Two of these conductors, lying flat against each other, carry 6.7 kA for half the time from a seam welder's transformer to the block that feeds its upper arm, which makes 120 a year. Measured inward from the front wall's outer face, the block's tongue is 40 mm high and ends at 125 mm, with M10 threads at 72 and 106 mm; the transformer's tab comes up from below and spans 290 to 370 mm, with M10 threads at 310 and 350 mm, 40 mm below its top and 22 mm lower than the tongue's. Both contact faces should lie in one upright plane, but the transformer may stand a millimetre off in any direction; the screws have 30 mm washers, and the return conductor's top edge runs 50 mm below the tab's threads.

A stiff bar would force its joints whenever the transformer stands a little off. I make each conductor from 20 copper foils of 0.5 mm, pressure-welded at both ends and loose between them. Twenty free foils bend with 1/20² = 1/400 of the stiffness of a solid 10 mm bar, so the pack follows an error square to its faces.

It can't give that way in height or length. There the 13 mm holes help, with 1.5 mm to spare all round an M10 screw, and the wide washers cover them.

Each pack is 10 x 80 mm, so the pair has 1600 mm²: 6700 / 1600 = 4.2 A/mm² while welding. The 80 mm height ends level with the tab's top and leaves 10 mm to the return conductor. At the tongue the holes sit 22 mm above the middle, with 11.5 mm of copper over them. The length is 315 mm, which overlaps the tongue by 70 mm and ends with the tab.

The part in build123d (millimetres):

```python
"""Upper busbar."""

from build123d import *

X = Vector(1, 0, 0)
Y = Vector(0, 1, 0)
CUT = Mode.SUBTRACT
CORE_AT = (192, 285, 770)
BAR = (20, 80)
BAR_START = 55
LOWER_BAR_Z, UPPER_BAR_Z = 1010, 1100
TAB_BOLTS, TONGUE_BOLTS = (25, 65), (72, 106)
BAR_PACK = BAR[0] / 2
BAR_HOLE = 13
LOWER_BUS_Z = (972, 1022)
UPPER_BUS_Z = (1102, 1142)


def facing(at, normal, x_dir=None):
    """A place whose z stands on a face."""
    normal = Vector(normal)
    return Plane(origin=at, x_dir=x_dir or (Y if abs(normal.X) > 0.9 else X), z_dir=normal).location


def block(x, y, z, mode=Mode.ADD):
    """A box between limits; a single number is a half width."""
    x, y, z = (sorted(v) if isinstance(v, tuple) else (-v, v) for v in (x, y, z))
    with Locations((x[0], y[0], z[0])):
        Box(x[1] - x[0], y[1] - y[0], z[1] - z[0], align=Align.MIN, mode=mode)


def boss(d, points, way, length, mode=Mode.ADD):
    with Locations(*[facing(p, way) for p in points]):
        Cylinder(d / 2, length, align=(Align.CENTER, Align.CENTER, Align.MIN), mode=mode)


def drill(d, points, way, depth):
    boss(d, points, way, depth, CUT)


def bar_bolts(side):
    """y, z of a bar's bolts: the lower bar's side is -1."""
    tongue, tab = (LOWER_BUS_Z, LOWER_BAR_Z) if side < 0 else (UPPER_BUS_Z, UPPER_BAR_Z)
    return [(y, sum(tongue) / 2 - tab) for y in TONGUE_BOLTS] + [(CORE_AT[1] + side * y, 0) for y in TAB_BOLTS]


side = 1

with BuildPart() as p:
    block((0, BAR_PACK), (BAR_START, max(y for y, _ in bar_bolts(side)) + 20), BAR[1] / 2)
    drill(BAR_HOLE, [(0, y, z) for y, z in bar_bolts(side)], X, BAR_PACK)

result = p.part
```
